Please design the forearm link of a space manipulator, six a year. It joins the roll joint to the wrist housing, with 146 mm between their seating faces.

Take the roll joint's face as zero. A spigot of 70 mm stands on it, 12 mm high. At height 8 the spigot has eight radial holes, 45° apart from 22.5°, alternately for 4 mm dowels and M3 screws. The wrist housing begins at 146 with a neck of 76 mm outside and 70 inside. It has the same pattern of holes, 8 mm beyond its end.

At peak the roll joint twists the link with 54 Nm, while the elbow behind it bends the link with up to 80 Nm. Wiring tied to a post runs inside and needs 32 mm of radius up to height 102. Around the spigot, lugs leave a 92 mm circle free for the first 5 mm. The link works in vacuum.

The two neighbours ask for opposite ends: a socket for the spigot below, and a spigot for the neck above. I turn both from one thick 6061 tube, so no joint is added between them.

The outside is 76 mm, flush with the wrist's neck. The socket's wall is 3 mm. With both peaks, the worst dowel takes 386 N from torsion and 1143 N from bending, so 1206 N together, or 100 MPa on that wall. Between the ends I recess the bore to 72 mm. The 2 mm wall left there sees only 10 MPa in bending, and the tied wiring has 4 mm to spare.

The upper spigot is 69.97 mm across and 12 long. Its 61 mm bore leaves 4.5 mm of wall for dowels and M3 threads. A rim of 78 mm, 3 mm wide, marks its seating face. The dowel holes are reamed together with each neighbour, so that all four dowels bear.

The model, in CadQuery:

```python
"""Forearm tube."""

import cadquery as cq

FOREARM = 297
EDGE = 0.3  # lead-in chamfer
SPIGOT_FIT = 0.03  # play of a link's spigot in its socket, turned to suit
CLEAR = 3.4
PULL_DOWEL_L = 8
PULL_SEAT_D, PULL_SLIP_D = 3.98, 4.01  # in spigot and socket, drilled and reamed through both as a pair
SUNK_HEAD, SUNK_BELOW = 2.24, 0.1  # ISO 10642: head over thread size; the head lies just under the face
NECK_D = 76
NECK_BORE = 70
NECK_SPIGOT, NECK_SPIGOT_BORE = 12, 61
FOREARM_RIM_D, FOREARM_RIM, FOREARM_BORE = 78, 3, 72

# A row of radial holes through a socket into its spigot. Dowels take torque and tilt, and sunk screws between them clamp the wall.
ROW_Z, ROW_FIRST, ROW_STEP, ROW_COUNT = 8, 22.5, 45, 8
SCREW, SCREW_L = 3, 8
WALL = (NECK_D - NECK_BORE) / 2

ELBOW_FRONT = 53
WRIST_NECK = 56
MEDIUM_FACE = 42  # outer face of the cap

FOREARM_L = FOREARM - ELBOW_FRONT - MEDIUM_FACE - WRIST_NECK

end = FOREARM_L + NECK_SPIGOT
rim = FOREARM_L - FOREARM_RIM
socket_end = NECK_SPIGOT + 2
neck_r, neck_bore_r = NECK_D / 2, NECK_BORE / 2
rim_r, bore_r = FOREARM_RIM_D / 2, FOREARM_BORE / 2
spigot_r, spigot_bore_r = (NECK_BORE - SPIGOT_FIT) / 2, NECK_SPIGOT_BORE / 2

tube = (
    cq.Workplane("XZ")
    .polyline([
        # outside, upward
        (neck_r - EDGE, 0), (neck_r, EDGE),
        (neck_r, rim),
        (rim_r - EDGE, rim), (rim_r, rim + EDGE),
        (rim_r, FOREARM_L - EDGE), (rim_r - EDGE, FOREARM_L),
        (spigot_r, FOREARM_L),
        (spigot_r, end - EDGE), (spigot_r - EDGE, end),
        # inside, downward
        (spigot_bore_r + EDGE, end), (spigot_bore_r, end - EDGE),
        (spigot_bore_r, rim + EDGE), (spigot_bore_r + EDGE, rim),
        (bore_r, rim),
        (bore_r, socket_end),
        (neck_bore_r + EDGE, socket_end), (neck_bore_r, socket_end - EDGE),
        (neck_bore_r, EDGE), (neck_bore_r + EDGE, 0),
    ])
    .close()
    .revolve(360, (0, 0), (0, 1))
)


def radial_drill(d, wall_r, z, depth):
    """A drill along +x that reaches depth below a round wall."""
    return cq.Workplane("YZ", origin=(wall_r - depth, 0, z)).circle(d / 2).extrude(depth + 1)


# Countersunk clearance holes in the socket, threads in the spigot
mouth = SUNK_HEAD * SCREW + 2 * SUNK_BELOW
countersink = (
    cq.Workplane("XY", origin=(neck_r, 0, ROW_Z))
    .polyline([
        (-WALL - 0.5, 0),
        (-WALL - 0.5, CLEAR / 2),
        ((CLEAR - mouth) / 2, CLEAR / 2),
        (1, mouth / 2 + 1),
        (1, 0),
    ])
    .close()
    .revolve(360, (0, 0), (1, 0))
)
thread = radial_drill(SCREW, neck_bore_r, FOREARM_L + ROW_Z, SCREW_L - WALL + 0.7)

# Dowel holes in the socket and in the spigot
slip = radial_drill(PULL_SLIP_D, neck_r, ROW_Z, WALL + 0.5)
seat = radial_drill(PULL_SEAT_D, neck_bore_r, FOREARM_L + ROW_Z, PULL_DOWEL_L - WALL + 0.6)

# The first hole holds a dowel, and so does every second one after it
for k in range(ROW_COUNT):
    angle = ROW_FIRST + ROW_STEP * k
    for tool in (countersink, thread) if k % 2 else (slip, seat):
        tube = tube.cut(tool.rotate((0, 0, 0), (0, 0, 1), angle))

result = tube
```
